We need the magnet body of a 24 V holding brake. z runs rearward from the pole face; angles run from x, y up, and repeat every 120°.

- Bracket: bore 34, 4.75 deep; the pole face rests on its posts. Three M2 screws pass through at radius 15, from 15°.
- Coil: 16.2 inside, 24.2 outside, 7.6 long, sunk 0.4. Its board, 4.8 x 0.8, lies at y 12.3 to 13.1, back to z 8.
- Six springs, 2.6 across, radius 14.4, from 68° and 112°: 7.0 long with the armature 0.15 off, and fully sunk when it touches.
- End plate in front, encoder behind: M2 screws at radius 14.2, from 45°, reaching 4.1 and 4.8 in.
- Encoder: feet at z 11; pilot 11.55, entering 1.0.
- Shaft: 5.

The coil must overcome 63 N at 21.6 V, hot. 60,000 a year.

The body is the magnet's return path, so it is soft sintered steel. The ring-shaped coil pocket is pressed in, and only pole faces, seats and holes are machined.

The pocket runs from radius 8 to 12.2 and is 8 mm deep, 0.1 mm clear of the coil. A 5 mm wide groove at the top, out to y 14.2, takes the board. Behind the pocket 3 mm of floor remain. At radius 8 that is 151 mm² for the flux of a 169 mm² inner pole, so the field in the floor is only about 12% denser than in the pole.

Spring pockets are 2.8 mm wide and 6.85 mm deep: 7.0 less the travel. Their wall to the coil is 0.8 mm.

One set of three through holes, tapped M2, serves end plate and encoder. The screws' tips stay 2.1 mm apart. Three 2.2 mm holes pass the bracket's screws. The front seat is 33.97 mm for 5.5 mm. At the back an 11.6 mm recess, 1.2 mm deep, centres the encoder.

The part in CadQuery (millimetres):

```python
"""Brake body."""

from math import cos, radians, sin
import cadquery as cq

LEAD_IN = 0.3
SLIP = 0.03
BRAKE_D, BRAKE_BACK_D, BRAKE_L, BRAKE_SEAT_L, BRAKE_BORE = 34, 34.2, 11, 5.5, 6.4
POLE_IN_R = 8
POLE_OUT_R = 12.2
POCKET_DEPTH = 8
COLLAR_R, COLLAR_ANGLE, POST_R, POST_ANGLE, SPRING_R, SPRING_ANGLES = 14.2, 45, 15, 15, 14.4, (68, 112)
AIR_GAP = 0.15
SPRING_L = 7
SPRING_POCKET_D = 2.8
M2_HOLE_D = 2.2
LEAD_GROOVE_W = 5
LEAD_GROOVE_Y = 14.2
BASE_PILOT_D = 11.6
BASE_PILOT_L = 1.2


def polar(r, angle):
    return (r * cos(radians(angle)), r * sin(radians(angle)))


def ring_of(r, count, first):
    return [polar(r, first + k * 360 / count) for k in range(count)]


COLLAR_HOLES, POST_HOLES = ring_of(COLLAR_R, 3, COLLAR_ANGLE), ring_of(POST_R, 3, POST_ANGLE)
SPRING_HOLES = [p for first in SPRING_ANGLES for p in ring_of(SPRING_R, 3, first)]


def half_section(points):
    """Radius and height pairs, to revolve about z."""
    return cq.Workplane("XZ").polyline(points).close()


def coil_pocket():
    groove = (
        cq.Workplane("XY")
        .center(0, LEAD_GROOVE_Y - LEAD_GROOVE_W / 2)
        .rect(LEAD_GROOVE_W, LEAD_GROOVE_W)
        .extrude(POCKET_DEPTH)
        .edges("|Z")
        .fillet(0.8)
    )
    return cq.Workplane("XY").circle(POLE_OUT_R).circle(POLE_IN_R).extrude(POCKET_DEPTH).union(groove)


def holes(points, diameter, depth):
    return cq.Workplane("XY").pushPoints(points).circle(diameter / 2).extrude(depth)


def brake_outside():
    seat = (BRAKE_D - SLIP) / 2
    return [(seat - LEAD_IN, 0), (seat, LEAD_IN), (seat, BRAKE_SEAT_L), (BRAKE_BACK_D / 2, BRAKE_SEAT_L + LEAD_IN)]


def encoder_seat():
    r, floor = BASE_PILOT_D / 2, BRAKE_L - BASE_PILOT_L
    return [(r + LEAD_IN, BRAKE_L), (r, BRAKE_L - LEAD_IN), (r, floor), (BRAKE_BORE / 2, floor)]


body = (
    half_section([(BRAKE_BORE / 2, 0), *brake_outside(), (BRAKE_BACK_D / 2, BRAKE_L), *encoder_seat()])
    .revolve(360, (0, 0, 0), (0, 1, 0))
    .cut(coil_pocket())
    .cut(holes(SPRING_HOLES, SPRING_POCKET_D, SPRING_L - AIR_GAP))
    .cut(holes(COLLAR_HOLES, 2, BRAKE_L))
    .cut(holes(POST_HOLES, M2_HOLE_D, BRAKE_L))
)

result = body
```
